Status lamps sit on a circuit board inside a sealed pod, but the window that shows them is off to one side. A piece is needed to bring their light there. The lamps are read with the machine on the deck, in air; in use the space outside the pod floods.

Datum: the pod's outer top face, on the axis of a hole 4.5 across through its 3 mm wall.

- Board surface with lamps: 8.4 below, under the hole.
- Window: centre 14 behind the axis, underside 7 above the face.
- A ring stands 3.5 in front of the axis.
- The hole must stay tight at 5 m of water.
- 50,000 a year.

Light has to turn twice, so this is a periscope with two faces at 45°. In clear polycarbonate the critical angle against air is 39°, so both reflect fully without a coating. Against water it is 57°, and the lamps will look dim there; that is accepted for a display read on deck.

The stem, 4.4 across, fills the hole with 0.05 a side for adhesive, which also seals it. It ends 3.4 over the board and tapers at its tip to find the hole. The arm is 5.6 wide and 4.2 high, which fits under the window, and its front stops 2.4 from the axis, clear of the ring. The mirrors lie 15 apart, which brings the light up within about 1 mm of the window's middle.

It is injection moulded and parts along its middle, so the mirrors come from polished steel.

The part in CadQuery (millimetres):

```python
"""Light guide. A periscope: its two faces at 45 degrees turn the lamps' light back along the arm, and up into the middle of the window."""

import cadquery as cq

DRAFT = 1  # degrees, on walls along a mould's pull
POD_WALL = 3
GUIDE_D = 4.4
GUIDE_ARM = (14, 5.6, 4.2)


def turned(*profile):
    """A body of revolution about z from corners (radius, z)."""
    return cq.Workplane("XZ").polyline(profile).close().revolve(360, (0, 0, 0), (0, 1, 0))


(reach, width, high), r, land = GUIDE_ARM, GUIDE_D / 2, 0.5
slope = high - land
guide = (
    cq.Workplane("XZ")
    .polyline([
        (r + 0.2, 0),
        (r + 0.2, land),
        (r + 0.2 - slope, high),
        (-reach - slope / 2, high),
        (-reach - slope / 2, slope),
        (slope / 2 - reach, 0),
    ])
    .close()
    .extrude(width / 2, taper=DRAFT)
    .mirror("XZ", union=True)
    .union(turned((0, 0.3), (r, 0.3), (r, -POD_WALL), (r - 0.2, -POD_WALL - 2), (0, -POD_WALL - 2)))
)

result = guide
```
